Needed at 100,000 a year, this UL 94 V-0 cover closes a gel-filled power module within 94 x 47; x and y run from the module's centre, z from the heat sink. It seats on a 90 x 43 plate with its top at z = 3, round two bushes at x = ±40 (collar 8.4, flange 10.5 from z = 4.3), and over two tab holders reaching z = 15 with 2.8 x 0.5 blades up to z = 24 at x = 41, y = ±12.5 and ±17.5, which must show 7. At x = -23, 0 and 23 it passes upright straps, 12.5 x 1 at y = 7.7, with 16 wide shoulders up to z = 15.1 that pull up with 100 N; each is then folded at a 10 wide neck, underside at z = 22, over an M5 nut tightened to 3 N m, whose screw reaches z = 13. Along it, creepage between straps is at least 8.

PBT-GF30 V0 meets the flame rating and is injection moulded, with every opening along the pull and 0.6 degree of draft on the tall walls.

The 1.8 roof has its underside at z = 15.2: 0.1 over the shoulders, which it stops, and 0.2 over the holders. Slots of 13.4 x 2.6 pass the straps. In each, an anvil and three ribs leave a 1.1 throat, and the anvil's 1 mm nose shapes the fold.

Hexagon pockets, 8.15 across flats, stop the nuts turning. Blind wells below them end at z = 12.5, clear of the screws. The blocks are cored to keep walls even, and the plinth's 1.5 deep coring makes 10 of creepage along the roof between shoulders.

The recess floors are 1.2 thick and end 0.1 under the bush flanges, so they carry no screw load. A groove of 0.8 x 0.4 holds the sealing silicone. The tab slots widen downwards at 20 degrees to catch the blades.

The part in CadQuery (millimetres):

```python
"""Case."""

import math

import cadquery as cq

LENGTH, WIDTH = 92, 45
RIM_Z, FLOOR_Z, DECK_Z, BLOCK_Z = 1.4, 4.2, 17, 22
RECESS_L, RECESS_W = 12, 17.5
BLOCK_L, BLOCK_W = 16, 24.4
PLINTH_H = 1.5
SLOT_L, SLOT_W, SLOT_Y = 13.4, 2.6, 7.1
CORNER_R, EDGE_R = 0.9, 0.6
WALL, OUTER_WALL, DRAFT, PLAY, TAB_PLAY = 1.8, 2.3, 0.6, 0.2, 0.15
LIP, GROOVE_W, GROOVE_H = 0.5, 0.8, 0.4  # groove for the sealing bead
POCKET_AF, POCKET_Z = 8.15, 17.1  # holds an ISO 4032 M5 nut
WELL_D, WELL_Z = 5.8, 12.5  # a screw may reach 10 below the terminal's face
FUNNEL = 20  # degrees of lead-in under each tab slot
THROAT, RAMP_W, RAMP_H, RIB_T, RIB_PITCH = 1.1, 0.9, 1.6, 1.2, 4  # anvil and ribs that guide each terminal
ROOF_Z = DECK_Z - WALL
MOUNT_PITCH = 80
BASE_L, BASE_W, BASE_T, BASE_R = 90, 43, 3, 1.5
COLLAR_D = 8.4
PITCH = 23
STRAP_T = 1
NECK_W = 10
RISER_Y = 7.7
ANVIL_Y, FOLD_Z = RISER_Y - THROAT / 2, BLOCK_Z - STRAP_T
TAB_W = 2.8
TAB_T = 0.5
TAB_X, PAIR_Y, TAB_PITCH = 41, 15, 5


def level(z):
    """A horizontal workplane at height z."""
    return cq.Workplane("XY", origin=(0, 0, z))


def room_plan(grow=0):
    """The inside of the walls at their foot."""
    return (
        cq.Sketch()
        .rect(LENGTH - 2 * (OUTER_WALL - grow), WIDTH - 2 * (OUTER_WALL - grow))
        .push([(-LENGTH / 2, 0), (LENGTH / 2, 0)])
        .rect(2 * (RECESS_L + WALL - grow), RECESS_W + 2 * (WALL - grow), mode="s")
        .reset()
        .vertices()
        .fillet(CORNER_R + grow / 2)
        .reset()
    )


def jaw(length, width):
    """A drafted rib that hangs from the fold to the roof; its face at y = 0 guides a riser, and a ramp leads that in from below."""
    ramp = (
        cq.Workplane("YZ")
        .polyline([(0, ROOF_Z), (RAMP_W, ROOF_Z), (0, ROOF_Z + RAMP_H)])
        .close()
        .extrude(length, both=True)
    )
    return (
        level(FOLD_Z)
        .center(0, width / 2)
        .rect(length, width)
        .extrude(ROOF_Z - FOLD_Z, taper=DRAFT)
        .cut(ramp)
    )


def case_room():
    """All that is hollow under the case."""
    anvil = jaw(NECK_W, WALL).rotate((0, 0, 0), (0, 0, 1), 180)
    rib = jaw(RIB_T, SLOT_W)
    room = (
        level(BASE_T)
        .placeSketch(room_plan())
        .extrude(ROOF_Z - BASE_T, taper=DRAFT)
        .faces(">Z")
        .edges()
        .fillet(EDGE_R)
    )

    # sealing groove
    lip = level(BASE_T).placeSketch(room_plan(LIP)).extrude(GROOVE_H)
    groove = level(BASE_T).placeSketch(room_plan(LIP + GROOVE_W)).extrude(GROOVE_H).cut(lip)
    room = room.union(groove)

    # rebate for the baseplate and its adhesive
    rebate = (
        level(RIM_Z)
        .rect(BASE_L + 2 * PLAY, BASE_W + 2 * PLAY)
        .extrude(BASE_T - RIM_Z)
        .edges("|Z")
        .fillet(BASE_R + PLAY)
    )
    room = room.union(rebate)

    # bush holes
    room = room.union(
        level(BASE_T).rarray(MOUNT_PITCH, 1, 2, 1).circle(COLLAR_D / 2 + PLAY).extrude(FLOOR_Z - BASE_T)
    )

    # bosses that close the screw wells
    room = room.cut(
        level(ROOF_Z).rarray(PITCH, 1, 3, 1).circle(WELL_D / 2 + WALL).extrude(WELL_Z - DECK_Z, taper=DRAFT)
    )

    # coring of the blocks round the nut pockets
    pocket_walls = (
        level(ROOF_Z)
        .rarray(PITCH, 1, 3, 1)
        .polygon(6, (2 * SLOT_Y - SLOT_W) / math.cos(math.pi / 6))
        .extrude(BLOCK_Z - DECK_Z, taper=-DRAFT)
    )
    coring = (
        level(ROOF_Z)
        .rarray(PITCH, 1, 3, 1)
        .rect(BLOCK_L - 2 * WALL, BLOCK_W - 2 * WALL)
        .extrude(BLOCK_Z - DECK_Z, taper=DRAFT)
        .cut(pocket_walls)
    )
    room = room.union(coring)

    # coring of the plinth, which gives 10 of creepage between shoulders
    room = room.union(
        level(ROOF_Z)
        .rarray(PITCH, 1, 2, 1)
        .rect(PITCH - BLOCK_L, BLOCK_W - 2 * WALL)
        .extrude(PLINTH_H, taper=DRAFT)
    )

    # terminal slots; the gel's needles go in at their ends, beside the anvils
    room = room.union(
        level(ROOF_Z)
        .center(0, SLOT_Y)
        .rarray(PITCH, 1, 3, 1)
        .rect(SLOT_L, SLOT_W)
        .extrude(FOLD_Z - ROOF_Z, taper=DRAFT)
    )

    for x in (-PITCH, 0, PITCH):
        room = room.cut(anvil.translate((x, ANVIL_Y, 0)))  # an anvil before each riser
        for dx in (-RIB_PITCH, 0, RIB_PITCH):  # ribs behind it
            room = room.cut(rib.translate((x + dx, ANVIL_Y + THROAT, 0)))

    # tab slots
    flare = 2 * WALL * math.tan(math.radians(FUNNEL))
    tabs = [(TAB_X, y + dy) for y in (PAIR_Y, -PAIR_Y) for dy in (-TAB_PITCH / 2, TAB_PITCH / 2)]
    return room.union(
        level(ROOF_Z)
        .pushPoints(tabs)
        .rect(TAB_W + 2 * TAB_PLAY + flare, TAB_T + 2 * TAB_PLAY + flare)
        .extrude(WALL, taper=FUNNEL)
    )


room = case_room()
case = level(RIM_Z).rect(LENGTH, WIDTH).extrude(DECK_Z - RIM_Z, taper=DRAFT)

# screw recesses
case = case.cut(
    level(DECK_Z)
    .rarray(LENGTH, 1, 2, 1)
    .rect(2 * RECESS_L, RECESS_W)
    .extrude(FLOOR_Z - DECK_Z, taper=DRAFT)
)

# terminal blocks
case = case.union(
    level(DECK_Z).rarray(PITCH, 1, 3, 1).rect(BLOCK_L, BLOCK_W).extrude(BLOCK_Z - DECK_Z, taper=DRAFT)
)
case = case.edges().filter(lambda e: abs(e.tangentAt(0).z) > 0.9).fillet(CORNER_R)
tops = case.faces("|Z").filter(lambda f: f.Center().z > DECK_Z - PLAY).vals()
case = case.newObject([e for top in tops for e in top.outerWire().Edges()]).fillet(EDGE_R)

# plinth between the blocks, flush with their flanks
case = case.union(level(DECK_Z).rect(2 * PITCH, BLOCK_W).extrude(PLINTH_H, taper=DRAFT))

# nut pockets
mouth_af = POCKET_AF + 2 * (BLOCK_Z - POCKET_Z) * math.tan(math.radians(DRAFT))
case = case.cut(
    level(BLOCK_Z)
    .rarray(PITCH, 1, 3, 1)
    .polygon(6, mouth_af / math.cos(math.pi / 6))
    .extrude(POCKET_Z - BLOCK_Z, taper=DRAFT)
)

# blind screw wells
case = case.cut(
    level(POCKET_Z).rarray(PITCH, 1, 3, 1).circle(WELL_D / 2).extrude(WELL_Z - POCKET_Z, taper=DRAFT)
)
case = case.cut(room)

# mouths of the terminal slots
necks = level(FOLD_Z).center(0, ANVIL_Y / 2).rarray(PITCH, 1, 3, 1).rect(NECK_W, ANVIL_Y).extrude(STRAP_T)
mouths = level(FOLD_Z).center(0, SLOT_Y).rarray(PITCH, 1, 3, 1).rect(SLOT_L, SLOT_W).extrude(STRAP_T)
case = case.cut(mouths.cut(necks))

# the anvils' noses
bend = STRAP_T * math.sqrt(0.5)
nose = (
    cq.Workplane("YZ")
    .moveTo(ANVIL_Y, FOLD_Z)
    .lineTo(ANVIL_Y, BLOCK_Z)
    .lineTo(ANVIL_Y - STRAP_T, BLOCK_Z)
    .threePointArc((ANVIL_Y - STRAP_T + bend, FOLD_Z + bend), (ANVIL_Y, FOLD_Z))
    .close()
    .extrude(NECK_W / 2, both=True)
)
for x in (-PITCH, 0, PITCH):
    case = case.cut(nose.translate((x, 0, 0)))

result = case
```
